This is the full-height door in front of the power-factor capacitors in our switchboard; we build 200 a year. Datum: the left edge of its 725 wide bay, and the floor. The bay's front runs from z 25 to 1975.

Leave 3 mm to the bay's edges. The face lies 25 in front of the frame, and a foam seal all round is squeezed to 4. Three hinges stand at the left, at z 158, 1000 and 1842, with blocks 40 high that reach 18 in, and pins at x 8; their leaves are welded behind the face. Stiffeners are welded inside too, above z 250, and a guide for the lock rods, right of x 630.

A swing handle turns about x 672, z 1080, with 3 N m. Its housing has a boss of 24 x 36 there, which goes through the door, and takes 4.8 mm screws from behind, 50 and 157 below.

The capacitors need at least 200 cm² of free air inlet, low down. IP31: no 2.5 mm wire may enter. The room is at 35 °C.

At this size the sheet needs its own frame, so the door is a tray: 2 mm DC01, laser cut, with all four edges bent back to a depth of 21. That depth puts the edges on the seal, 4 in front of the frame. The face is 719 x 1,944.

The bends' reliefs leave a hole of 4 x 4 at each corner of the face. Straight in, the flanges narrow it to 2 x 2, but aslant, between both flanges and the bends' inside radius of 2, a round wire of about 2.5 mm fits. That is the very limit, and the bends' tolerance can outdo the little that coating takes off, so open corners can't be relied on for IP31. The four corners are therefore welded shut over the flanges' whole depth, and ground flush before coating.

The inlet is a field of 21 staggered rows of slots, 25 x 2.5, between z 94 and 238, below the welded stiffeners. Its 368 slots give 368 x 62.5 = 23,000 mm², or 230 cm², as cut. Powder coating of about 0.07 on each edge leaves 24.86 x 2.36 = 58.7 mm² a slot, or 368 x 58.7 = 21,600 mm², 216 cm² in all. With 19 rows, the 333 slots would keep only 195 cm², which is 5 short of the need. The slots' width is the limit for the 2.5 mm wire, and 4.5 mm of steel stays between the rows.

The bare leaf weighs about 23 kg. On outer hinges 1,684 apart this pulls with 226 x 354 / 1,684 = 48 N. The notches for the hinge blocks are 42 high and reach 19 in from the bay's edge.

The handle's boss sits in a hole of 24.4 x 36.4. It places the housing, and two screws in 5.5 holes hold it. The lower one, 157 from the axis, can take the 3 N m with 3,000 / 157 = 19 N. Powder coating follows the welding.

The part in CadQuery (millimetres):

```python
"""Wide door."""

import cadquery as cq

HEIGHT = 2000
PLATE_BAY = 725
THICK = 2
SMALL_CLEAR = 5.5
HEADER_Z = 1975
FRONT, GAP = 25, 3  # the face lies FRONT before the frame, and GAP inside the bay's edges
SEAL = 4
DOOR_LOW, DOOR_HIGH = 25, HEADER_Z
TALL_HINGES = (158, 1000, 1842)
HINGE_HEIGHT = 40
HINGE_NOTCH = 19
LOCK_INSET = 53  # the handle's axis, from the bay's right edge
SLOT, SLOT_PITCH, GRILLE_ROWS, GRILLE_MARGIN = (25, 2.5), (30, 7), 21, 95
GRILLE_Z = 166
SPINDLE_RISE = 80
HANDLE_BOSS = (24, 36)
HANDLE_SCREWS = (-50, -157)


def tray(u, v, depth, t):
    """A folded tray, u by v outside, with its outer face at y = 0. The inside radius of the bends is t.
    Corners are welded shut over the whole depth, and ground flush."""
    centered = (True, False, True)
    outside = cq.Workplane("XY").box(u, depth, v, centered=centered).faces("<Y").edges().fillet(2 * t)
    inside = (
        cq.Workplane("XY", origin=(0, t, 0))
        .box(u - 2 * t, depth, v - 2 * t, centered=centered)
        .faces("<Y")
        .edges()
        .fillet(t)
    )
    return outside.cut(inside)


middle, x = (DOOR_LOW + DOOR_HIGH) / 2, PLATE_BAY / 2 - LOCK_INSET

# The origin is the middle of the face.
width, height = PLATE_BAY - 2 * GAP, DOOR_HIGH - DOOR_LOW - 2 * GAP
door = tray(width, height, FRONT - SEAL, THICK)

hinges = (
    cq.Workplane("XZ")
    .pushPoints([(-PLATE_BAY / 2, z - middle) for z in TALL_HINGES])
    .rect(2 * HINGE_NOTCH, HINGE_HEIGHT + 2)
    .extrude(-FRONT)
)
door = door.cut(hinges)

z = HEIGHT / 2 + SPINDLE_RISE - middle
boss = (
    cq.Workplane("XZ", origin=(x, 0, z))
    .rect(HANDLE_BOSS[0] + 0.4, HANDLE_BOSS[1] + 0.4)
    .extrude(-THICK)
    .edges("|Y")
    .fillet(2)
)
screws = (
    cq.Workplane("XZ", origin=(x, 0, z))
    .pushPoints([(0, dz) for dz in HANDLE_SCREWS])
    .circle(SMALL_CLEAR / 2)
    .extrude(-THICK)
)
door = door.cut(boss).cut(screws)

# A field of staggered slots
columns = (PLATE_BAY - 2 * GRILLE_MARGIN - SLOT[0]) // SLOT_PITCH[0] + 1
for nx, ny in ((columns, (GRILLE_ROWS + 1) // 2), (columns - 1, GRILLE_ROWS // 2)):
    slots = (
        cq.Workplane("XZ", origin=(0, 0, GRILLE_Z - middle))
        .rarray(SLOT_PITCH[0], 2 * SLOT_PITCH[1], nx, ny)
        .rect(*SLOT)
        .extrude(-THICK)
    )
    door = door.cut(slots)

result = door
```
